Please design the cover for the round opening in a drone's upper hub plate. It closes the opening over the power board and carries the flight controller.

Origin at the opening's centre, nose toward -y. The opening is 153 mm across, in 2 mm plate. Six posts with M3 threads in their tops stand on a 57 mm radius, at 30 degrees and every 60 degrees on. The board, live at 44 V, lies 30 mm below. The controller, 48 mm in x by 66 mm in y and 90 g, is taped on at the centre. Leads with plugs on them rise through the cover near (44, 0), (-19, -52) and (17, 57). The cover must lift off without a lead being cut or unsoldered.

It sits under a canopy, in damp air and vibration. 400 a year.

This cover lies over a live board, so I want an insulator: 2 mm phenolic laminate, routed from sheet. It carries only 90 g and rests on six posts, so it needs no ribs or metal.

The disc is 151 mm across, which leaves 1 mm all round in the opening. Six 3.4 mm holes match the posts.

The leads decide the rest of the outline. Closed holes would trap the plugs, so each lead has a notch that runs out to the rim, and the cover lifts off past it. The notch at +x is 22 mm wide and starts 39 mm from the centre. The other two are 18 mm wide and start at y = -44 and y = 52. All three stop short of the controller's footprint, which reaches 24 mm in x and 33 mm in y, and pass beside the post holes. Their inner corners have a 4 mm radius, which a router cutter can follow.

CAD program (build123d, mm):

```python
"""Access plate."""

import math
from build123d import *

ARM_ANGLES = (0, 60, 120, 180, 240, 300)
CLEAR = {3: 3.4, 4: 4.5, 5: 5.5, 6: 6.6}
PLATE_T = 2
HATCH_R = 76
POST_R = 57
HATCH_SLOTS = ((64, 0, 50, 22), (-19, -64, 18, 40), (19, 68, 18, 32))  # x, y, width, length; open to the rim, so that the plate lifts off its leads
CUT = Mode.SUBTRACT


def sin(a):
    return math.sin(math.radians(a))


def cos(a):
    return math.cos(math.radians(a))


def polar(angle, along, across=0):
    return along * cos(angle) - across * sin(angle), along * sin(angle) + across * cos(angle)


POSTS = [polar(a + 30, POST_R) for a in ARM_ANGLES]


def access_sketch():
    with BuildSketch() as sketch:
        Circle(HATCH_R - 0.5)
        for x, y, width, length in HATCH_SLOTS:
            with Locations((x, y)):
                RectangleRounded(width, length, 4, mode=CUT)
    return sketch.sketch


def plate(sketch, *holes):
    with BuildPart() as sheet:
        extrude(sketch, PLATE_T)
        for d, places in holes:
            with Locations(*places):
                Hole(d / 2)
    return sheet.part


result = plate(access_sketch(), (CLEAR[3], POSTS))
```
